- One of two sliding rods that carry a robot's touch bumper. It moves 15 mm rearward when the bar is pushed, and a spring returns it.
- Datum: rear face of the bar, z rearward.
- The bar has a horizontal rib 3 mm thick, reaching back to z = 18, with a hole for an upright 4 mm pin at z = 10. The bar swings up to 6.5 degrees about it.
- Guide: plastic, 12 mm bore, z = 84 to 126. A 1 mm washer, 18 mm across, lies on its front.
- Spring: 15.2 mm inside, 18 mm outside, 32 mm long at rest, in front of the washer.
- An 8 mm inductive switch looks down on the rod at z = 116, 0.7 mm above it. It must be surely off (3 mm gap) from 6 mm of travel to the end.
- The nose sheet at z = 44 has a slot 19 mm wide.
- Worst push at the bar's end: 1.9 kN on the near rod at its stop, 1.2 kN pull on the far one.
- Rain; 200 a year.

Everything lies on one axis, so the rod is turned, 127 mm long, from tempered 42CrMo4. An inductive switch sees this steel at its full range, which austenitic stainless would shorten. Nickel plating keeps the rain off.

The front is 16 mm thick and sawn to a fork, with a slot 3.5 mm wide and 18 mm deep. Tip and fork floor each keep 3 mm from bar and rib, so the bar can swing. A 20 mm collar at z = 51 takes the spring. Behind it a 14 mm shoulder ends at z = 68 and meets the washer after 15 mm, so the hard push goes into the guide's face and not through the thin end. A circlip behind the guide holds the rod at rest.

The notch on top runs from z = 94 to 114, 4 mm deep. After 6 mm it lies under the switch's whole face, and it still does at 15. The pull crosses it 1.5 mm off centre: 1.2 kN on 79 mm² is 15 MPa, and the bending adds about 18.

The model, in CadQuery:

```python
"""Bumper rod. After 6 of its 15 mm, the whole face of the switch is over the notch: the gap has grown from 0.7 to 4.7 mm, three times the switch's range. y points down, so the notch on top lies at negative y."""

import cadquery as cq

SHAFT_CLIP = {25: (23.9, 1.3, 1.2), 20: (19, 1.3, 1.2), 12: (11.5, 1.1, 1)}  # DIN 471: groove, its width, the ring
BAR_Y = -448
LINK_PIN = 10
SPRING_PIN = (4, 16, 0.8)
ROD_D = 12
ROD_NOSE = 16
ROD_COLLAR = 20
ROD_SHOULDER = 14
BUMPER_TRAVEL = 15
ROD_TIP, ROD_FORK, ROD_PLAY = 3, (3.5, 21), 0.12  # the fork's width, and its floor behind the bar
GUIDE_Y = -364
GUIDE = (44, 42, 33)
ROD_NOTCH = (10, 30)
NOTCH_DEEP = 4
ROD_WASHER = (12.1, 18, 1)
BUMPER_COIL = {"wire": 1.4, "outer": 18, "active_coils": 5, "free_length": 44, "fitted_length": 32}  # 18 N at rest, 40 N at the stop


def half_section(points):
    """Sketch of a round piece from its (radius, z) corners."""
    return cq.Workplane("XZ").polyline(points).close()


def ring_groove(outside, root, low, high):
    """What a grooving tool takes from a round piece."""
    section = half_section([(root / 2, low), (outside, low), (outside, high), (root / 2, high)])
    return section.revolve(360, (0, 0, 0), (0, 1, 0))


ROD_L = GUIDE_Y + GUIDE[1] + 4 - BAR_Y
ROD_END = GUIDE_Y - ROD_WASHER[2] - BAR_Y  # z runs rearward from the bar; here the washer takes the spring and the rod's shoulder
ROD_SEAT, ROD_STOP = ROD_END - BUMPER_COIL["fitted_length"], ROD_END - BUMPER_TRAVEL
ROD_FLAT = [GUIDE_Y - BAR_Y + at for at in ROD_NOTCH]
ROD_OUTSIDE = [
    (ROD_NOSE / 2 - 0.5, ROD_TIP), (ROD_NOSE / 2, ROD_TIP + 0.5), (ROD_NOSE / 2, ROD_SEAT - 4), (ROD_COLLAR / 2, ROD_SEAT - 4), (ROD_COLLAR / 2, ROD_SEAT),
    (ROD_SHOULDER / 2, ROD_SEAT), (ROD_SHOULDER / 2, ROD_STOP), ((ROD_D - ROD_PLAY) / 2, ROD_STOP), ((ROD_D - ROD_PLAY) / 2, ROD_L - 0.5), (ROD_D / 2 - 0.5, ROD_L),
]
ROD_CLIP = ROD_L - 4

groove, width, _ = SHAFT_CLIP[ROD_D]
notch = (
    cq.Workplane("XY", origin=(0, NOTCH_DEEP - ROD_D / 2 - ROD_D / 2, ROD_FLAT[0]))
    .rect(ROD_D, ROD_D)
    .extrude(ROD_FLAT[1] - ROD_FLAT[0])
)
fork = cq.Workplane("XY").rect(ROD_COLLAR, ROD_FORK[0]).extrude(ROD_FORK[1])
pin_hole = cq.Workplane("XZ", origin=(0, 0, LINK_PIN)).circle(SPRING_PIN[0] / 2).extrude(ROD_NOSE, both=True)

rod = (
    half_section([(0, ROD_TIP), *ROD_OUTSIDE, (0, ROD_L)])
    .revolve(360, (0, 0, 0), (0, 1, 0))
    .cut(notch)
    .cut(ring_groove(ROD_D, groove, ROD_CLIP, ROD_CLIP + width))
    .cut(fork)
    .cut(pin_hole)
)

result = rod
```
